On the rear of a quadcopter's 68 mm round body, an XT60 plug must be fixed with its mouth down so that the user can pull the battery's lead off it with up to 40 N. Measured from the body's lower rim, the mouth is at 46 mm; the plug is 15.6 mm wide, 8.2 mm deep and 16 mm long, lies against the body, and its broad faces, flat over 13 mm of their width, have a grip recess 0.5 mm deep and 5 mm long, centred 11.5 mm above the mouth. Two 3.4 mm leads rise from it and enter the body through a slot 9.4 mm wide between 70 and 89 mm, and the body offers M2 inserts at 66 mm, 8.3 mm each side of the middle. The solder cups and leads must be covered against knocks outdoors; the yearly need is 300.

The plug has no screw holes, so the cover itself has to hold it. A lip 4.6 mm long and 0.5 mm high fits the recess in the plug's outer face. Over the 13 mm where that face is flat it bears 40 N at about 6 MPa.

The cowl is ABS, filament-printed solid on its flat back, so that the hollow opens upward and needs no support. The back wall is 1.6 mm thick, and the inner side is cut to the body's round. The plug's pocket has 0.2 mm of play at each end of its width.

Above the plug the hollow narrows to 12.2 mm, enough for the two leads. That leaves solid sides 5.2 mm wide, through which the M2 screws pass just above the plug. The top slopes in at 45° and meets the body at 92 mm, so it covers the slot.

The model, in CadQuery:

```python
"""Plug cowl. It holds the supply plug by its waist against the body's rear, mouth down, and covers its solder cups and leads"""

import math
import cadquery as cq

TUBE_D, TUBE_BORE, TUBE_TOP = 68, 62, 127
TUBE_R, BORE_R = TUBE_D / 2, TUBE_BORE / 2
PLAY = 0.2  # a side, round the plug
LEAD_IN = 0.5
M2_CLEAR = 2.4
XT60_W = 8.2
XT60_H = 15.6
XT60_L = 16
XT60_WAIST, XT60_WAIST_L, XT60_WAIST_AT = 0.5, 5, 11.5  # the grip recess in its broad faces
XT60_Z = 46
COWL_W, COWL_T, COWL_TOP, COWL_WAY = 22.6, 1.6, 92, 12.2
COWL_Y = TUBE_R + XT60_W + COWL_T
COWL_SCREWS = [(side * 8.3, 66) for side in (1, -1)]


def hood(width, wall):
    tip = COWL_TOP - wall * math.sqrt(2)
    return (
        cq.Workplane("YZ")
        .polyline([
            (BORE_R, XT60_Z),
            (COWL_Y - wall, XT60_Z),
            (COWL_Y - wall, tip - COWL_Y + wall + TUBE_R),
            (BORE_R, tip + TUBE_R - BORE_R),
        ])
        .close()
        .extrude(width / 2, both=True)
    )


back = COWL_Y - COWL_T
cowl = hood(COWL_W, 0).edges("|Z and >Y").chamfer(LEAD_IN).cut(hood(COWL_WAY, COWL_T))

pocket = (
    cq.Workplane("XY")
    .box(XT60_H + 2 * PLAY, XT60_W + 3, XT60_L + PLAY, centered=(True, False, False))
    .translate((0, back - XT60_W - 3, XT60_Z))
)
waist = (
    cq.Workplane("XY")
    .box(XT60_H + 2 * PLAY, XT60_WAIST, XT60_WAIST_L - 2 * PLAY, centered=(True, False, True))
    .translate((0, back - XT60_WAIST, XT60_Z + XT60_WAIST_AT))
)
tube = cq.Workplane("XY").circle(TUBE_R).extrude(TUBE_TOP)
screws = cq.Workplane("XZ").pushPoints(COWL_SCREWS).circle(M2_CLEAR / 2).extrude(-COWL_Y)

cowl = cowl.cut(pocket).union(waist).cut(tube).cut(screws)

result = cowl
```
